For the right wrist of a robot, design the rear half of the cuff, which is also the half that holds the cuff on the arm. The wrist's pivot and the forearm's centre line are the datum. A servo lies from 33 mm inboard to 1 mm outboard; its rear side is 14.25 mm back and has M2.5 threads 28 mm above the pivot, 10 and 22 mm inboard, which take a screw at most 3 mm deep. The fork that carries it has 2 mm legs, 30 mm wide, whose inner faces lie 33 mm either side of the centre line; they end 11.5 mm below the pivot. The front half meets this one in the plane through the centre line and has two 1.7 mm pilots, 27 mm above the pivot, 10 and 25 mm outboard. The forearm's cover ends 38 mm above, 84 mm wide, and a hand guard begins 14.5 mm below, with its tab reaching 39 mm outboard. Outboard of the servo the palm swings 45 degrees each way. Twenty a year, indoors.

The servo is the only firm thing at the back of this wrist, so the cover hangs on it. Two 8 mm bosses reach from the rear wall to the servo's side. Each has a 2 mm floor under the head, so an M2.5 × 5 screw enters the case by exactly 3 mm.

Two more bosses, outboard, take 2.2 mm thread-forming screws that pull the front half on. They cross the 0.4 mm seam, and the edges themselves don't touch. Every head sits in a well that opens to the rear, where a driver reaches it and the sitter doesn't see it.

The shell is 2 mm thick, 50 mm high and up to 86 mm wide. Its bottom is open from 1 to 39.5 mm outboard, with the edge bevelled at 45 degrees for the palm. The opening's outboard side also cuts through the shell's rounded corner. By itself that would thin the rear edge of the outboard wall from 2 mm to nothing, from the pivot down, which is sharp and sinters ragged. So a slanted cut ends this wall 24 mm behind the centre line at the pivot's height and 13.5 mm behind it at the bottom, where at least 1 mm of wall is left, and the edge is rubbed round by hand after sintering. The front half's outboard wall thins in the same way, so its designer is asked for the same cut, mirrored to the front. Sintered PA12 suits 20 pieces with deep, narrow wells, which a mould would need long cores for.

The part in build123d (millimetres):

```python
"""Cuff rear right. The origin is the shoulder's centre, 294 above the wrist's pivot and 14 in front of the forearm's centre line; z runs up the arm and +y to the back.
It is drawn for the left arm, with +x outboard, and mirrored at the end."""

import functools
import math
from collections import namedtuple
from build123d import *

BACK = (0, 1, 0)
CLEAR = {2: 2.2, 2.5: 2.8, 3: 3.4, 4: 4.5, 5: 5.5, 6: 6.6, 8: 9}
FAR = 400  # longer than any cut
ARM_WALL = 2
SEAM = 0.4
Tapper = namedtuple("Tapper", "d long head pilot clear floor boss")  # thread-forming screw, and the boss that takes it
FINE = Tapper(2.2, 9.5, 4.2, 1.7, 2.6, 3, 7.6)
FOREARM_Y = 14
WRIST_Z = -294
CUFF_ROWS = [(-308, 41, -25, 53, 3.2), (-305, 42, -27, 55, 3.2), (-295, 43, -28, 56, 3.2), (-263, 43, -28, 56, 2.8), (-258, 41, -26, 54, 2.7)]
CUFF_POSTS = [(10, -267), (25, -267)]
GUARD_TAB = (30, 4)
Servo = namedtuple("Servo", "wide long deep head horn horn_h pcd horn_m case_m face_x face_y side_y side_gap")
SMALL = Servo(28.5, 46.5, 34, 11.25, 20.5, 2, 16, 2, 2.5, 11, (-8, 32), (4, 28), 12)  # XM430
THIN = 2
WRIST_FORK = 66


def around(radius, count, start=0.0):
    return [(radius * math.cos(a), radius * math.sin(a)) for a in (math.radians(start + 360 * k / count) for k in range(count))]


def peg(start, way, d, long):
    return Solid.make_cylinder(d / 2, long, Plane(start, z_dir=way))


def brick(x0, x1, y0, y1, z0, z1):
    return Solid.make_box(x1 - x0, y1 - y0, z1 - z0, Plane((x0, y0, z0)))


def cut(*tools):
    add(list(tools), mode=Mode.SUBTRACT)


def even(rows, count):
    """Rows at even steps, on curves that pass through the given ones and never overshoot them."""
    steps = [math.hypot(b[0] - a[0], max(abs(v - u) for u, v in zip(a[1:], b[1:]))) for a, b in zip(rows, rows[1:])]
    rates = [[(v - u) / h for u, v in zip(a, b)] for a, b, h in zip(rows, rows[1:], steps)]
    slopes = [rates[0], *([2 * p * q / (p + q) if p * q > 0 else 0 for p, q in zip(a, b)] for a, b in zip(rates, rates[1:])), rates[-1]]
    out = []
    for i in range(count):
        s, k = i * sum(steps) / (count - 1), 0
        while k < len(steps) - 1 and s > steps[k]:
            s, k = s - steps[k], k + 1
        t, h = s / steps[k], steps[k]
        out.append([(1 + 2 * t) * (1 - t) ** 2 * a + t * (1 - t) ** 2 * h * p + t * t * (3 - 2 * t) * b + t * t * (t - 1) * h * q for a, b, p, q in zip(rows[k], rows[k + 1], slopes[k], slopes[k + 1])])
    return out


def slope_at(rows, k, column):
    a, b = rows[max(k - 1, 0)], rows[min(k + 1, len(rows) - 1)]
    return (b[column] - a[column]) / (b[0] - a[0])


def ring_through(points):
    return Wire([Edge.make_spline(points, periodic=True, parameters=list(range(len(points) + 1)))])


def oval(z, half, front, back, full, keel=0.0):
    """One level section of a cover; keel draws its front out to a faint crease."""
    points = []
    for c, s in around(1, 24, -90 if keel else 90):
        r = (abs(c) ** full + abs(s) ** full) ** (-1 / full)
        points.append(Vector(half * r * c, (front + back) / 2 + (back - front) / 2 * r * s, z))
    if not keel:
        return ring_through(points)
    points[0] -= Vector(0, keel, 0)
    return Wire([Edge.make_spline(points + points[:1], parameters=list(range(25)))])


def skin(rows, wall=0.0, low=-1.0, top=-1.0, count=16, keel=0.0):
    """A smooth body through rows. With wall, the room inside it, which ends low and top short of its ends (past them, if negative)."""
    rows = even(rows, count)
    if wall:
        rows = [[r[0], *(r[i] + way * wall * math.hypot(1, slope_at(rows, k, i)) for i, way in ((1, -1), (2, 1), (3, -1))), r[4]] for k, r in enumerate(rows)]
        first, last = rows[0][0] + low, rows[-1][0] - top
        rows = [rows[0], *(r for r in rows[1:-1] if first + 0.5 < r[0] < last - 0.5), rows[-1]]
        rows[0][0], rows[-1][0] = first, last
    return Solid.make_loft([oval(*r, keel) for r in rows])


def posts(spots, part_y, screw, rib=False):
    """Bosses for the screws that draw two half covers together from behind; a rib ties a short one to the side wall."""
    reach = screw.long if rib else FAR
    return [peg((x, part_y - reach, z), BACK, screw.boss, reach + FAR) for x, z in spots] + [
        brick(*sorted((x, math.copysign(FAR, x))), part_y - reach + 1, part_y + reach, z - 1.25, z + 1.25) for x, z in spots if rib]


def sunk_holes(spots, y, clear, head, floor, play=0.6):
    """Screw holes along y whose heads lie in a well, floor behind y."""
    return [tool for x, z in spots for tool in (peg((x, y - 0.1, z), BACK, clear, floor + 1), peg((x, y + floor, z), BACK, head + play, FAR))]


def rear_half(part_y, spots, screw):
    """Only the bosses reach across the seam."""
    split(bisect_by=Plane((0, part_y + SEAM, 0), z_dir=BACK))
    add([peg((x, part_y, z), BACK, screw.boss - 1, 1) for x, z in spots])
    cut(*sunk_holes(spots, part_y, screw.clear, screw.head, screw.floor))


def side_screws(servo, row):
    """Across and along a servo whose body points down from its axis: one row of its side holes."""
    return [(s * servo.side_gap / 2, -servo.side_y[row]) for s in (-1, 1)]


CUFF_SCREWS = [(-WRIST_FORK / 2 + SMALL.deep / 2 + x, WRIST_Z - z) for x, z in side_screws(SMALL, 1)]


@functools.cache
def cuff_shell():
    with BuildPart() as room:
        add(skin(CUFF_ROWS, ARM_WALL, low=2, count=12))
        cut(*posts(CUFF_POSTS, FOREARM_Y, FINE), *(peg((x, FOREARM_Y + SMALL.wide / 2, z), BACK, 8, FAR) for x, z in CUFF_SCREWS))
    with BuildPart() as shell:
        add(skin(CUFF_ROWS, count=12))
        cut(room.part)
        with BuildSketch(Plane.YZ.offset(1)):  # the opening in which the palm swings
            with Locations((FOREARM_Y, WRIST_Z)):
                Polygon((-28, 0), (28, 0), (48, -20), (-48, -20), align=None)
        extrude(amount=WRIST_FORK / 2 + THIN + GUARD_TAB[1] - 0.5, mode=Mode.SUBTRACT)
    return shell.part


def make_cuff_rear_left():
    with BuildPart() as cover:
        add(cuff_shell())
        rear_half(FOREARM_Y, CUFF_POSTS, FINE)
        cut(*sunk_holes(CUFF_SCREWS, FOREARM_Y + SMALL.wide / 2, CLEAR[2.5], 4.7, THIN))
        with BuildSketch(Plane.YZ.offset(WRIST_FORK / 2 + THIN + GUARD_TAB[1])):  # ends the outboard wall before the opening thins it below 1
            with Locations((FOREARM_Y, WRIST_Z)):
                Polygon((24, 0), (27.5, 0), (27.5, -20), (9, -20), align=None)
        extrude(amount=FAR, mode=Mode.SUBTRACT)
    return cover.part


left = make_cuff_rear_left()

with BuildPart() as right:
    add(left)
    mirror(about=Plane.YZ, mode=Mode.REPLACE)

result = right.part
```
